Close the gearbox of a small toy gear motor with this half, which also bears the driven wheel's shaft and half the motor. Heights run from the joint plane, lengths from the output axis.

- Output gear: 5.5 mm journal, up to 17 N. Its web's face is at height 6.65, inside a 10.3 mm recess.
- Gear pin: 2 mm, 11 behind, ending at 10.4; the gear on it ends at 7.9.
- Base: 1.6 mm pegs, 4 high, 7.7 ahead at ±8.9 and 24.2 behind at ±9.3. Two 2 × 12 tapping screws, heads 3.8 mm, 23 behind at ±6.1.
- Motor, axis in the joint plane: 20.1 mm round, 15.1 over flats, front 27 behind, front boss 6.1 mm.
- Elastic strap, 1.2 mm thick: 5 mm wide window ending 32.5 behind, to be stretched 0.6.
- Chassis plate on the outer face: M3 screws 20.5 behind at ±8.75, locating hole 4.2 mm, 11 behind. Front M2.5 screw 13.5 ahead.

We need 2,000,000 a year.

The output's bearing needs length that a 1.2 mm wall lacks. A boss therefore reaches into the gear's recess and stops 0.1 mm from its web, and a low ring stands outside. Together they leave a 2.7 mm land; 17 N on 5.5 × 2.7 mm is 1.1 MPa, which greased ABS can carry at wheel speed.

The 4 mm locating boss does two jobs. Outside it enters the chassis plate. Inside, its 1.97 mm bore grips the gear pin, and a 1.7 mm mouth keeps the pin from creeping out.

The nose pegs press into hexagon sockets 1.55 mm across flats, so the nose needs no screws; the rear sockets have 0.15 mm of play. The screw heads' seats lie 3.2 mm below the outer face, which keeps the heads clear of the plate. Their recesses break into the M3 holes, which stand close by.

It is injection moulded in ABS, with the screw, peg and pin holes along the draw and a window under the strap's hook in place of a slide.

The model, in CadQuery:

```python
"""Case cover."""

import cadquery as cq
from math import atan2, cos, degrees, hypot, pi, radians, sin, sqrt, tan

HEIGHT = 22.5
HALF_WIDTH = 9.4
NOSE, REAR = 10.8, -26.2
NOSE_R, REAR_R, EDGE_R = 4.5, 0.8, 0.7
WALL, INSIDE_R, POST_BLEND_R = 1.2, 0.4, 0.7
DRAFT, PIN_DRAFT, SHUT_DRAFT = 1, 0.5, 3
LEAD_IN, SOFT_EDGE = 0.3, 0.3
CENTRES = 11  # from the output axis back to the gear pin
SLEEVE_END, SLEEVE_D, SLEEVE_FLATS, SLEEVE_R = -37.8, 22.3, 17.4, 1.5
MOTOR_SEAT, MOTOR_SEAT_W, POCKET_FLOOR, MOTOR_PLAY = -27, 9, -26.3, 0.2
MOUNT_X, MOUNT_PITCH, MOUNT_D = -20.5, 17.5, 3.1  # TT chassis bracket: two M3 screws, which pass at the moulding's low limit too
MOUNT_BOSS_D = 5
TAB_L, TAB_W, TAB_T, TAB_R, TAB_ROOT_R = 5, 5, 3.2, 0.8, 0.5
TAB_HOLE_D, TAB_HOLE_X = 2.8, 13.5  # for an M2.5 screw
LOCATOR_D, LOCATOR_H, LOCATOR_R, LOCATOR_HOLE_D = 4, 2, 0.5, 1.7
BEARING_RING_D, BEARING_RING_H = 7.4, 0.5
SCREW_X, SCREW_PITCH, SCREW_SEAT = -23, 12.2, 6.2
RECESS_D, RECESS_LINK = 4.4, 1.8
SCREW_BOSS_D = 4.2
SCREW_PAD_D = 6.4
SCREW_HOLE_D = 2.2
NOSE_PEG, REAR_PEG, PEG_CORE_D = (7.7, 8.9), (-24.2, 9.3), 1.8
PEG_D = 1.6
PEG_POST_D = 3.4
PEG_PLAY = 0.15  # the rear pegs only guide
PEG_PRESS, PEG_SOCKET_L = 0.05, 4.5  # those at the nose are tight between the flats of hexagon sockets, and hold it shut with about 40 N each
HOOK_W, HOOK_TOP, HOOK_UNDER, HOOK_R = 4.2, 11.5, 10.6, 0.4
HOOK_FOOT, HOOK_CREST, HOOK_STEM, HOOK_TIP = -35.2, -33.2, -31.9, -30.7
HOOK_WINDOW_L, HOOK_WINDOW_W = 2.3, 4.6
PIN_PAD_LEVEL, PIN_BOSS_D, BEARING_BOSS_D = 8, 4.4, 7.8  # thrust faces inside the case
JOURNAL_D = 5.5
JOURNAL_PLAY = 0.15
AXLE_D = 2
PIN_L = 18
PIN_FOOT, PIN_SPARE, PIN_PRESS = -7.6, 0.5, 0.03  # the pin stands on the base's socket floor; the spare depth takes its length tolerance
END_FLOAT = 0.1
OUTPUT_LEVEL = 5.35
WEB_T = 1.3
CAN_D = 20.1
CAN_FLATS = 15.1
CAN_R = 1
CAN_FRONT_R = 0.9
CAN_BOSS_D = 6.1
INNER_FACE = HALF_WIDTH - WALL
BEARING_D = JOURNAL_D + JOURNAL_PLAY
PIN_SOCKET_D = AXLE_D - PIN_PRESS
MOUNT_HOLES = [(MOUNT_X, side * MOUNT_PITCH / 2) for side in (1, -1)]
SCREWS = [(SCREW_X, side * SCREW_PITCH / 2) for side in (1, -1)]
NOSE_PEGS = [(NOSE_PEG[0], side * NOSE_PEG[1]) for side in (1, -1)]
REAR_PEGS = [(REAR_PEG[0], side * REAR_PEG[1]) for side in (1, -1)]


def slope(angle):
    return tan(radians(angle))


def polar(radius, angle):
    return radius * cos(angle), radius * sin(angle)


def drafted_r(d, length):
    """The radius that a core pin or peg of diameter d has left after that length."""
    return d / 2 - length * slope(PIN_DRAFT)


def rim(radius, level):
    """A filter for the full circles of that radius at one level."""
    return lambda e: (
        e.geomType() == "CIRCLE"
        and e.IsClosed()
        and abs(e.radius() - radius) < 0.001
        and abs(e.Center().z - level) < 0.001
    )


def at(level):
    return cq.Workplane("XY", origin=(0, 0, level))


def cones(points, level, bottom_r, top_r, height):
    """Upright cones that stand on the points at that level."""
    cone = cq.Solid.makeCone(bottom_r, top_r, height)
    return at(level).pushPoints(points).eachpoint(lambda loc: cone.moved(loc), True)


def flared_block(x, level, length, width, height, angle):
    """A block with sharp corners that widens from its level on."""
    growth = 2 * abs(height) * slope(angle)
    return (
        cq.Workplane("XY", origin=(x, 0, level))
        .rect(length, width)
        .workplane(offset=height)
        .rect(length + growth, width + growth)
        .loft()
    )


def flatted(d, flats, corner_r):
    """A circle with two flats, which face along x."""
    return cq.Sketch().circle(d / 2).rect(flats, d + 1, mode="i").vertices().fillet(corner_r).reset()


def case_outline(inset=0):
    outline = (
        cq.Sketch()
        .push([((NOSE + REAR) / 2, 0)])
        .rect(NOSE - REAR - 2 * inset, HEIGHT - 2 * inset)
        .reset()
        .vertices(">X")
        .fillet(NOSE_R - inset)
        .reset()
    )
    if inset < REAR_R:
        outline = outline.vertices("<X").fillet(REAR_R - inset).reset()
    return outline


def across(x):
    """The plane across the body at x; its own x runs outward from the seam, and it faces the motor."""
    return cq.Plane(origin=(x, 0, 0), xDir=(0, 0, 1), normal=(-1, 0, 0))


def gear_room():
    """The hollow of a half, between the posts in its four corners."""
    plan = (
        cq.Workplane("XY")
        .placeSketch(case_outline(WALL))
        .extrude(-WALL)
        .pushPoints([(MOUNT_X, HEIGHT / 2), (MOUNT_X, -HEIGHT / 2)])
        .slot2D(HEIGHT - MOUNT_PITCH + MOUNT_BOSS_D, MOUNT_BOSS_D, 90)
        .cutBlind(-WALL)
        .pushPoints([(REAR, SCREW_PITCH / 2), (REAR, -SCREW_PITCH / 2)])
        .slot2D(2 * (SCREW_X - REAR) + SCREW_BOSS_D, SCREW_BOSS_D)
        .cutBlind(-WALL)
        .pushPoints([(REAR, HEIGHT / 2), (REAR, -HEIGHT / 2)])
        .rect(2 * (MOUNT_X - REAR) - WALL, HEIGHT - SCREW_PITCH - WALL)
        .cutBlind(-WALL)
    )
    reach = NOSE_R / sqrt(2)
    for side in (1, -1):
        plan = (
            plan.moveTo(NOSE_PEG[0] + reach, side * (NOSE_PEG[1] + reach))
            .slot2D(2 * NOSE_R + PEG_POST_D, PEG_POST_D, side * 45)
            .cutBlind(-WALL)
        )
    return (
        plan.faces(">Z")
        .wires()
        .toPending()
        .offset2D(-POST_BLEND_R)  # in and out again rounds every corner
        .offset2D(POST_BLEND_R)
        .extrude(INNER_FACE, combine=False, taper=DRAFT)
        .edges(">Z")
        .fillet(INSIDE_R)
    )


def motor_pocket(reach=1):
    """The sleeve's bore with the lead-in at its mouth, and reach beyond it."""
    d, flats, mouth = CAN_D + MOTOR_PLAY, CAN_FLATS + MOTOR_PLAY, SLEEVE_END + LEAD_IN
    bore = flatted(d, flats, CAN_R)
    flare = flatted(d + 2 * LEAD_IN, flats + 2 * LEAD_IN, CAN_R + LEAD_IN)
    lean = HEIGHT * slope(PIN_DRAFT)
    floor = (
        cq.Workplane("XZ")
        .polyline([(POCKET_FLOOR + lean, -HEIGHT), (0, -HEIGHT), (0, HEIGHT), (POCKET_FLOOR - lean, HEIGHT)])
        .close()
        .extrude(HEIGHT, both=True)
    )
    # the pad that the can's front seats on; with its draft, it touches where the front's rounding begins
    pad_x = MOTOR_SEAT + (CAN_FLATS / 2 - CAN_FRONT_R) * slope(PIN_DRAFT)
    pad = flared_block(pad_x + WALL, 0, 2 * WALL, MOTOR_SEAT_W, HALF_WIDTH, PIN_DRAFT)
    return (
        cq.Workplane(across(mouth))
        .placeSketch(bore, flare.moved(cq.Location(cq.Vector(0, 0, LEAD_IN))))
        .loft()
        .union(cq.Workplane(across(SLEEVE_END)).placeSketch(flare).extrude(reach))
        .union(cq.Workplane(across(mouth)).placeSketch(bore).extrude(mouth - REAR))
        .cut(floor)
        .cut(pad)
    )


def hook_window():
    """The window in front of a hook: the core reaches through it to form the lip's underside."""
    return flared_block(
        HOOK_STEM + HOOK_WINDOW_L / 2, HOOK_UNDER, HOOK_WINDOW_L, HOOK_WINDOW_W, CAN_FLATS / 2 - HOOK_UNDER, SHUT_DRAFT
    )


def case_half(room):
    """What base and cover share: tray, half sleeve, half tab, hook and mounting holes."""
    # tray
    tray = cq.Workplane("XY").placeSketch(case_outline()).extrude(HALF_WIDTH, taper=DRAFT).edges(">Z").fillet(EDGE_R)
    # sleeve, with its end drafted
    sleeve_side = (
        cq.Workplane("XZ")
        .polyline([(SLEEVE_END, 0), (0, 0), (0, HEIGHT), (SLEEVE_END + HEIGHT * slope(DRAFT), HEIGHT)])
        .close()
        .extrude(HEIGHT, both=True)
    )
    sleeve = (
        cq.Workplane(across(REAR + WALL / 2))
        .placeSketch(flatted(SLEEVE_D, SLEEVE_FLATS, SLEEVE_R))
        .extrude(REAR + WALL - SLEEVE_END)
        .intersect(sleeve_side)
    )
    # nose tab
    tab_plan = cq.Sketch().rect(TAB_L + WALL / 2, TAB_W).vertices(">X").fillet(TAB_R).reset()
    tab = (
        cq.Workplane("XY", origin=(NOSE + (TAB_L - WALL / 2) / 2, 0, 0))
        .placeSketch(tab_plan)
        .extrude(TAB_T / 2, taper=DRAFT)
    )
    on_nose = cq.selectors.BoxSelector((NOSE - WALL / 4, -TAB_W, TAB_T / 8), (NOSE, TAB_W, TAB_T / 2 + 0.01))
    half = (
        tray.union(sleeve)
        .union(tab)
        .edges(on_nose)
        .fillet(TAB_ROOT_R)
        .cut(at(0).moveTo(TAB_HOLE_X, 0).circle(TAB_HOLE_D / 2).extrude(TAB_T, both=True))
    )
    # hook: the strap is pulled up its ramp and over its lip, and springs back against the stem
    root = SLEEVE_FLATS / 2
    narrow = HOOK_W / 2 - HOOK_TOP * slope(SHUT_DRAFT)
    hook_front = (
        cq.Workplane("YZ", origin=(0, 0, root))
        .polyline([(-HOOK_W / 2, 0), (HOOK_W / 2, 0), (narrow, HOOK_TOP), (-narrow, HOOK_TOP)])
        .close()
        .extrude(SLEEVE_END)
    )
    hook = (
        cq.Workplane("XZ")
        .polyline([(HOOK_FOOT, root), (HOOK_TIP, root), (HOOK_TIP, HOOK_TOP), (HOOK_CREST, HOOK_TOP)])
        .close()
        .extrude(HOOK_W / 2, both=True)
        .edges("|Y and >Z")
        .fillet(HOOK_R)
        .intersect(hook_front)
    )
    half = half.union(hook).cut(hook_window())
    # inside
    half = half.cut(room).cut(motor_pocket())
    boss_hole = (
        cq.Workplane(across(REAR + 2 * WALL))
        .circle((CAN_BOSS_D + MOTOR_PLAY / 2) / 2)  # centres the motor's boss and lets its pinion through
        .extrude(4 * WALL)
    )
    # mounting holes, cored from both sides
    return (
        half.cut(boss_hole)
        .cut(at(SCREW_SEAT).pushPoints(MOUNT_HOLES).circle(MOUNT_D / 2).extrude(HALF_WIDTH))
        .cut(cones(MOUNT_HOLES, 0, drafted_r(MOUNT_D, -SCREW_SEAT), MOUNT_D / 2, SCREW_SEAT))
    )


def make_case_cover():
    thrust_face = OUTPUT_LEVEL + WEB_T + END_FLOAT
    room = gear_room().cut(  # pads under the screw heads
        cones(SCREWS, SCREW_SEAT - WALL, SCREW_PAD_D / 2, SCREW_PAD_D / 2 + HALF_WIDTH * slope(DRAFT), HALF_WIDTH)
    )
    cover = case_half(room)
    # the output's plain bearing: a raised ring outside; the boss inside reaches into the wheel and takes its thrust
    ring = at(HALF_WIDTH).circle(BEARING_RING_D / 2).extrude(BEARING_RING_H).edges(">Z").fillet(SOFT_EDGE)
    cover = (
        cover.union(ring)
        .union(at(thrust_face).circle(BEARING_BOSS_D / 2).extrude(INNER_FACE - thrust_face))
        .cut(at(thrust_face).circle(BEARING_D / 2).extrude(HALF_WIDTH))
    )
    cover = cover.edges().filter(rim(BEARING_BOSS_D / 2, INNER_FACE)).fillet(INSIDE_R)
    cover = cover.edges().filter(rim(BEARING_D / 2, thrust_face)).chamfer(LEAD_IN)
    cover = cover.edges().filter(rim(BEARING_D / 2, HALF_WIDTH + BEARING_RING_H)).chamfer(LEAD_IN / 2)
    # hollow locating boss: its bore grips the gear pin over 1.9, and its narrower mouth keeps the pin in
    locator = (
        at(HALF_WIDTH)
        .moveTo(-CENTRES, 0)
        .circle(LOCATOR_D / 2)
        .extrude(LOCATOR_H, taper=DRAFT)
        .edges(">Z")
        .fillet(LOCATOR_R)
    )
    pin_pad = cq.Workplane("XY", origin=(-CENTRES, 0, PIN_PAD_LEVEL))
    cover = (
        cover.union(locator)
        .union(pin_pad.circle(PIN_BOSS_D / 2).extrude(INNER_FACE - PIN_PAD_LEVEL))
        .cut(pin_pad.circle(PIN_SOCKET_D / 2).extrude(PIN_FOOT + PIN_L + PIN_SPARE - PIN_PAD_LEVEL))
        .cut(pin_pad.circle(LOCATOR_HOLE_D / 2).extrude(HALF_WIDTH))
    )
    cover = cover.edges().filter(rim(PIN_SOCKET_D / 2, PIN_PAD_LEVEL)).chamfer(LEAD_IN)
    cover = cover.edges().filter(rim(LOCATOR_HOLE_D / 2, HALF_WIDTH + LOCATOR_H)).fillet(SOFT_EDGE / 2)
    # screw holes; their recesses break into the mounting holes
    cover = cover.cut(at(SCREW_SEAT).pushPoints(SCREWS).circle(RECESS_D / 2).extrude(HALF_WIDTH))
    for (screw_x, screw_y), (hole_x, hole_y) in zip(SCREWS, MOUNT_HOLES):
        dx, dy = hole_x - screw_x, hole_y - screw_y
        link = (
            at(SCREW_SEAT)
            .moveTo(screw_x + dx / 2, screw_y + dy / 2)
            .slot2D(hypot(dx, dy) + RECESS_LINK, RECESS_LINK, degrees(atan2(dy, dx)))
            .extrude(HALF_WIDTH)
        )
        cover = cover.cut(link)
    cover = cover.cut(cones(SCREWS, 0, drafted_r(SCREW_HOLE_D, -SCREW_SEAT), SCREW_HOLE_D / 2, SCREW_SEAT))
    # sockets of the rear pegs
    socket_l = SCREW_SEAT - WALL
    cover = cover.cut(
        cones(REAR_PEGS, 0, (PEG_D + PEG_PLAY) / 2, drafted_r(PEG_D + PEG_PLAY, socket_l), socket_l)
    )
    # hexagon sockets of the nose pegs; beyond them the posts are cored from outside
    corner_r = (PEG_D - PEG_PRESS) / 2 / cos(pi / 6)
    hexagon = [polar(corner_r, i * pi / 3) for i in range(6)]
    for x, y in NOSE_PEGS:
        socket = (
            cq.Workplane("XY", origin=(x, y, 0))
            .polyline(hexagon)
            .close()
            .extrude(PEG_SOCKET_L, taper=PIN_DRAFT)
        )
        cover = cover.cut(socket)
    core_l = HALF_WIDTH - PEG_SOCKET_L
    cover = cover.cut(cones(NOSE_PEGS, PEG_SOCKET_L, drafted_r(PEG_CORE_D, core_l), PEG_CORE_D / 2, core_l))
    # lead-ins
    return cover.cut(cones(NOSE_PEGS + REAR_PEGS, 0, PEG_D / 2 + LEAD_IN, PEG_D / 2 - LEAD_IN, 2 * LEAD_IN))


result = make_case_cover()
```
